The rover's side suspension swings 40 degrees each way, and then something on the side wall has to stop it.

What swings is a bar, 16 mm high, on a pivot 264 mm above the ground. Its inner face runs 7.75 mm outside the wall and its outer face 22.25 mm. The stop meets the bar's edge 45 mm from the pivot, through a bought rubber sleeve of 8 mm outside, 6 mm inside and 15 mm long. Two stops on each wall, eight a year, are wanted.

The wall is 6.35 mm thick and has a 4.5 mm hole at each place, reached from inside. In the worst case half the rover, 75 N, hangs on one wheel, 127 mm from the pivot. Mud and water get at it.

The wheel's 75 N at 127 mm becomes 75 x 127 / 45 = 212 N at the stop. It acts about 15 mm out from the wall, so this is a short cantilever.

The bar passes 7.75 mm away, and the gap up to it needs no rubber. I fill it with a collar of 10 mm, 7 mm long. Its wide face stands on the wall and resists the 3.2 N m of tipping. A 5.95 mm shank then carries the sleeve from 7 to 22 mm, so the rubber covers nearly the bar's whole width.

At the collar's end the shank bends by 212 N x 8 mm. The pilot hole of the thread reaches that far, and with it the stress is about 90 MPa. 303 stainless bears that, and needs no coating against mud.

An M4 thread, 6.5 mm deep in the collar's face, takes a screw from inside the wall. Everything is round, so it is turned from bar. The sleeve is glued on.

The model, in OpenSCAD:

```openscad
// Stop post.

$fn = 96;

BREAK = 0.3;  // lead-in chamfers
PITCH = 0.7;  // M4
PIN_D = 6;
BUFFER_L = 15;
STOP_COLLAR = 7;
POINT = 0.3;  // a drill's point, in diameters
COLLAR_D = 10;
eps = 0.01;

end = STOP_COLLAR + BUFFER_L;
shank = PIN_D - 0.05;

// A tapped hole that starts at the origin and runs up along z, with its core drilled three pitches deeper.
module tapped_hole(d, depth, pitch) {
    core = d - pitch;
    more = 3 * pitch;
    rotate_extrude()
        polygon([
            [0, -eps],
            [d / 2, -eps],
            [d / 2, depth],
            [core / 2, depth],
            [core / 2, depth + more],
            [0, depth + more + POINT * core]
        ]);
}

// The turned piece, with its corners broken.
module turned_post() {
    rotate_extrude()
        polygon([
            [0, 0],
            [COLLAR_D / 2 - BREAK, 0],
            [COLLAR_D / 2, BREAK],
            [COLLAR_D / 2, STOP_COLLAR - BREAK],
            [COLLAR_D / 2 - BREAK, STOP_COLLAR],
            [shank / 2, STOP_COLLAR],
            [shank / 2, end - BREAK],
            [shank / 2 - BREAK, end],
            [0, end]
        ]);
}

difference() {
    turned_post();
    tapped_hole(4, 6.5, PITCH);
}
```
